Please design the front shell of a humanoid's torso, 100 a year. It faces the public, gets knocked, and covers a computer whose heat sink reaches y −90.

Origin: centre of the waist flange; x sideways, y back, z up, in mm. Four 2.9 mm screws come from behind through the frame's front plate, whose face is at y −54, at x ±68, z 100 and 205. The back shell meets yours at y 20, and a separate collar closes the neck. The arms' covers begin at x ±152.

A light ring's bezel with round ends, 114 × 217 and centred at z 205, is glued into the front against a seat at y −95. A depth camera, 90 × 25 × 25 with two M3 threads 45 apart in its back, sits at y −93, z 27 and looks 50° down. Air ducts end behind both flanks at y −75 to −69, z 108 to 184. A trim panel on each flank needs three 2.9 mm screws.

This shell joins a curved skin to posts, a tilted camera bed and air slots that pull in different directions. Powder printing in PA12 makes them together without a tool, which suits 100 a year. The wall is about 2 mm, and the piece is painted.

The front is cut flat at y −108, 18 mm ahead of the heat sink. The rim behind the bezel ends at y −92, only 2 mm ahead of it, so a hard knock can press the rim against the sink. The shell is trimmed at x ±150 and opened round the shoulders, so the hanging arms stay 2 mm clear. Rolled inward, they meet the shell after only 1.5°, which is 2 mm at 75 mm below the shoulder axis: the controller must stop them before that, and swing them outward before they reach forward.

Posts of 9 mm run from the skin to the frame plate, with 2.3 mm pilot holes for thread-forming screws. The only screws in the chest's own mounting come from behind, so none show in front.

The bezel drops into a recess with 0.2 mm of play all round, and a rim about 7 mm wide backs it for the glue. The camera has 1 mm of play in its bed. Each flank has a slot 6 mm wide for the air, crossed by three 3 mm bars that stiffen its edges.

CAD program (CadQuery, mm):

```python
"""Chest."""

import math
import cadquery as cq

SHOULDER = (192, 8, 317)  # where pitch and roll axes meet, from the waist
SHOULDER_CANT = 10  # the pitch axis rises outward


def outline(*corners):
    """A flat face through (u, v) corners; a third number rounds that corner."""
    points = [c[:2] for c in corners]
    sketch = cq.Sketch().polygon(points + points[:1])
    for u, v, *radius in corners:
        if radius:
            sketch.vertices(cq.selectors.NearestToPointSelector((u, v, 0))).fillet(radius[0]).reset()
    return sketch


def stadium(z, wide, high, end):
    """A round-ended block in the front of the chest, centred at height z, from y = -130 to end."""
    return (
        cq.Workplane("XZ", origin=(0, end, z))
        .slot2D(max(wide, high), min(wide, high), 90 if high > wide else 0)
        .extrude(end + 130)
    )


FRONT_IN, PLATE, PITCH_FACE = -50, 4, -50
CHEST_SCREWS = [(x, z) for x in (-68, 68) for z in (100, 205)]
CAMERA_BOLTS = [(-22.5, 0), (22.5, 0)]  # D435 mounting holes
CAMERA_PORT = -20

WALL = 2
SEAM = 0.3


def section(height, x0, x1, y0, y1, n):
    x, y, half, edges = (x0 + x1) / 2, (y0 + y1) / 2, (x1 - x0) / 2, []
    for deep in (y1 - y, y0 - y):
        turns = [k * math.pi / 400 for k in range(401)]
        rise = [abs(math.sin(t)) ** (2 / n) if 0 < k < 400 else 0 for k, t in enumerate(turns)]
        fine = [
            cq.Vector(x + half * math.copysign(abs(math.cos(t)) ** (2 / n), math.cos(t)), y + deep * r, height)
            for t, r in zip(turns, rise)
        ]
        run = [0]
        for a, b in zip(fine, fine[1:]):
            run.append(run[-1] + (b - a).Length)
        points = [fine[0]]
        for k in range(1, 12):
            s = run[-1] * k / 12
            i = max(j for j, r in enumerate(run) if r <= s)
            points.append(fine[i] + (fine[i + 1] - fine[i]) * ((s - run[i]) / (run[i + 1] - run[i])))
        points.append(fine[-1])
        ways = [cq.Vector(0, math.copysign(run[-1] / 12, way * deep), 0) for way in (1, -1)]
        edges.append(cq.Edge.makeSpline(points, ways, parameters=list(range(13)), scale=False))
    return cq.Wire.assembleEdges(edges)


def even(rows):
    """Rows at even steps, on curves that pass through the given ones and never overshoot them."""
    pairs = list(zip(rows, rows[1:]))
    steps = [math.hypot(b[0] - a[0], max(abs(v - u) for u, v in zip(a[1:5], b[1:5]))) for a, b in pairs]
    rates = [[(v - u) / h for u, v in zip(a, b)] for (a, b), h in zip(pairs, steps)]
    slopes = [
        rates[0],
        *([2 * p * q / (p + q) if p * q > 0 else 0 for p, q in zip(a, b)] for a, b in zip(rates, rates[1:])),
        rates[-1],
    ]
    out, count = [], min(max(round(sum(steps) / 13), 14), 44)
    for i in range(count):
        s, k = i * sum(steps) / (count - 1), 0
        while k < len(steps) - 1 and s > steps[k]:
            s, k = s - steps[k], k + 1
        t, h = s / steps[k], steps[k]
        out.append([
            (1 + 2 * t) * (1 - t) ** 2 * a + t * (1 - t) ** 2 * h * p + t * t * (3 - 2 * t) * b + t * t * (t - 1) * h * q
            for a, b, p, q in zip(rows[k], rows[k + 1], slopes[k], slopes[k + 1])
        ])
    return out


def skin(rows, inset=0.0):
    """The smooth body through the rows, or the one that lies inset inside it."""
    rows = even(rows)
    wires = []
    for k, r in enumerate(rows):
        a, b = rows[max(k - 1, 0)], rows[min(k + 1, len(rows) - 1)]
        shifted = [
            r[i] + inset * min(math.hypot(1, (b[i] - a[i]) / (b[0] - a[0])), 5) * (1 if i % 2 else -1)
            for i in range(1, 5)
        ]
        wires.append(section(r[0], *shifted, r[5]))
    return cq.Workplane(obj=cq.Solid.makeLoft(wires))


def ahead_of(*corners, inset=0):
    """What lies in front of a side profile of (y, z) corners: cutting it away leaves a flat facet."""
    line = [(y + inset, z, *r) for y, z, *r in corners]
    profile = outline(*line, (-200, line[-1][1]), (-200, line[0][1]))
    return cq.Workplane("YZ", origin=(-200, 0, 0)).placeSketch(profile).extrude(400)


TORSO_ROWS = [(12, -60, 60, -70, 72, 4), (32, -83, 83, -96, 80, 3.6), (52, -101, 101, -108, 86, 3.2), (84, -120, 120, -114, 92, 2.9),
              (115, -124, 124, -115, 94, 2.8), (205, -124, 124, -115, 98, 2.8), (230, -130, 130, -114, 100, 2.8), (243, -152, 152, -112, 102, 2.8),
              (268, -166, 166, -110, 104, 2.8), (305, -165, 165, -104, 103, 2.8), (340, -156, 156, -88, 95, 2.8), (368, -136, 136, -64, 78, 2.8),
              (384, -90, 90, -44, 68, 2.5), (395, -45, 45, -27, 58, 2.2), (406, -31, 31, -20, 52, 2.2)]
CHEST_FACET = [(-62, 10), (-101, 42, 50), (-108, 95, 200), (-108, 420)]
TORSO_SEAM = 20
CHEST_Z = 205
WING_TIP = 150
CHEST_CAMERA_AT = cq.Plane(cq.Location((0, -93, 27), (1, 0, 0), 140))
FLANK_SCREWS = [(123, -40, 220), (117.5, -45, 91), (124, -1, 159)]  # at two corners of the trim panel, and near its middle
PILOT = 2.3  # for 2.9 mm thread-forming screws


def flank_rods(diameter, start, end):
    """Rods on the screws of both flanks, from start to end outward of the heads."""
    rod = cq.Workplane("YZ", origin=(start, 0, 0)).circle(diameter / 2).extrude(end - start)
    rods = rod.translate(FLANK_SCREWS[0])
    for spot in FLANK_SCREWS[1:]:
        rods = rods.union(rod.translate(spot))
    return rods.mirror("YZ", union=True)


def collar_line(grow):
    profile = outline((-94 - grow, 410), (-66 - grow, 330 - grow, 42), (66 + grow, 330 - grow, 42), (94 + grow, 410))
    return cq.Workplane("XZ", origin=(0, 200, 0)).placeSketch(profile).extrude(400)


camera = cq.Workplane(CHEST_CAMERA_AT)
screw_plane = cq.Workplane("XZ", origin=(0, FRONT_IN - PLATE, 0))

# the room inside, less the posts and the beds that stay solid
room = (
    skin(TORSO_ROWS, WALL)
    .cut(ahead_of(*CHEST_FACET, inset=WALL + 0.5))
    .cut(screw_plane.pushPoints(CHEST_SCREWS).circle(4.5).extrude(70))
    .cut(camera.workplane(offset=-28).slot2D(97, 32).extrude(38))
    .cut(stadium(CHEST_Z, 120, 223, -92))
    .cut(stadium(37, 98, 32, -86))
    .cut(flank_rods(13, -9.5, 20.5))
)

# shoulder openings
shoulders = (
    cq.Workplane("XY")
    .box(99 - PITCH_FACE, 400, 210, centered=False)
    .translate((PITCH_FACE + 1, -200, -90))
    .rotate((0, 0, 0), (0, 1, 0), -SHOULDER_CANT)
    .translate(SHOULDER)
    .mirror("YZ", union=True)
)

front = (
    cq.Workplane("XY")
    .box(2 * WING_TIP, 200 + TORSO_SEAM - SEAM / 2, 500, centered=False)
    .translate((-WING_TIP, -200, 0))
)

FLANK_VENT, VENT_BARS = [(-75, 208), (-75, 108), (-69, 101), (-69, 214)], (133, 160, 187)
flank = cq.Workplane("YZ", origin=(85, 0, 0))
vents = (
    flank.polyline(FLANK_VENT).close().extrude(115)
    .cut(flank.pushPoints([(-70, z) for z in VENT_BARS]).rect(20, 3).extrude(115))
    .mirror("YZ", union=True)
)

chest = (
    skin(TORSO_ROWS)
    .cut(ahead_of(*CHEST_FACET))
    .cut(room)
    .cut(shoulders)
    .intersect(front)
    .cut(collar_line(SEAM))
    .cut(stadium(CHEST_Z, 114.4, 217.4, -95))
    .cut(stadium(CHEST_Z, 100, 203, -80))
    .cut(vents)
)

# the camera's bed, room at its end for an angled USB-C plug, and its screw holes
plug = outline((40, -7, 2), (58, -7, 2), (58, 7, 2), (40, 7, 2))
chest = (
    chest
    .cut(camera.workplane(offset=-25).slot2D(91, 26).extrude(55))
    .cut(camera.workplane(offset=-32).placeSketch(plug).extrude(CAMERA_PORT + 4.5 + 32))
    .cut(camera.workplane(offset=-28.5).pushPoints(CAMERA_BOLTS).circle(3.4 / 2).extrude(4))
    .cut(stadium(37, 92, 26, -89))
)

# pilot holes, and counterbores in the flanks
chest = (
    chest
    .cut(screw_plane.pushPoints(CHEST_SCREWS).circle(PILOT / 2).extrude(10.5))
    .cut(flank_rods(9.6, -3, 10))
    .cut(flank_rods(PILOT, -11, -3))
)

result = chest
```
